The head of a laminar flow clean bench has hollow side walls. This part is the outer skin of one of them and also closes that wall at its top and bottom.

- It fills the space between two upright 30 mm square steel posts, 525 mm apart and 375 mm high, flush with their outer faces.
- The wall's inner skin is a flat steel sheet. Its back lies 28.8 mm inside the posts' outer faces.
- Below the rear 130 mm the hollow wall continues. Liquid caught in the head must run down into it, 65 mm ahead of the rear post.
- Below the rest is a window. Its upper bead is bedded in sealant against this part, from 5.3 to 11.3 mm inside the outer face.
- One part must fit the left and the right wall.
- Mass at most 2.5 kg. It bears no load but handling.
- Indoor use; 2,000 a year.

The brief wants a flush skin that also closes a hollow wall above and below. One sheet does both: a channel 375 mm high and 525 mm long, with legs that end 28.8 mm in, against the inner skin. Separate closing strips would add two long welds at visible edges.

I use 1.2 mm DC01, laser cut, bent and welded to the posts, then powder-coated with them. The sheet is about 429 mm wide when flat, so it weighs 0.429 x 0.525 x 1.2 x 7.85 = 2.1 kg. At 1.5 mm it would be over the 2.5 kg limit.

The lower leg has two 5 mm drain holes, 197.5 mm either side of the middle and 10 mm from the outer face. Only the rear one drains. The other makes the part symmetrical, so that it fits both walls. It runs 1.2 mm past the inner face of the window's bead, so the bead's sealant must close it.

CAD program (FreeCAD, mm):

```python
"""Side panel."""

import FreeCAD as App
import Part
from FreeCAD import Vector

TUBE = 30
T = 1.2
T_HEAVY = 2
DRAIN = 5
DEPTH = 680
HEAD_H = 375
SETBACK = 95
Y_HEAD = (SETBACK + DEPTH) / 2
SIDE_D = DEPTH - SETBACK - 2 * TUBE
Y_JAMB = 520
Y_DRAIN = (Y_JAMB + DEPTH - TUBE) / 2  # from the bench's front, midway along the hollow wall that continues below


def rounded_block(height, leg, length, inset, radius):
    """Block along x, inset from the channel's outside, with its two back edges rounded."""
    block = Part.makeBox(length, leg - inset, height - 2 * inset,
                         Vector(-length / 2, inset, inset))
    edges = [e for e in block.Edges
             if abs(e.CenterOfMass.x) < 1e-4 and abs(e.CenterOfMass.y - inset) < 1e-4]
    return block.makeFillet(radius, edges)


def folded_channel(height, leg, length, t=T):
    """Bent sheet along x, open towards +y; its middle line bends at 1.5 t."""
    outside = rounded_block(height, leg, length, 0, 2 * t)
    inside = rounded_block(height, leg, length, t, t)
    return outside.cut(inside)


def pierce(shape, d, places, depth=T_HEAVY):
    """Round holes through the given shape's sheet that lies on the XY plane."""
    holes = [Part.makeCylinder(d / 2, 2 * depth, Vector(x, y, -depth)) for x, y in places]
    return shape.cut(holes)


piece = folded_channel(HEAD_H, TUBE - T, SIDE_D)
piece = pierce(piece, DRAIN, [(s * (Y_DRAIN - Y_HEAD), 10) for s in (-1, 1)])

result = piece
Part.show(result)
```
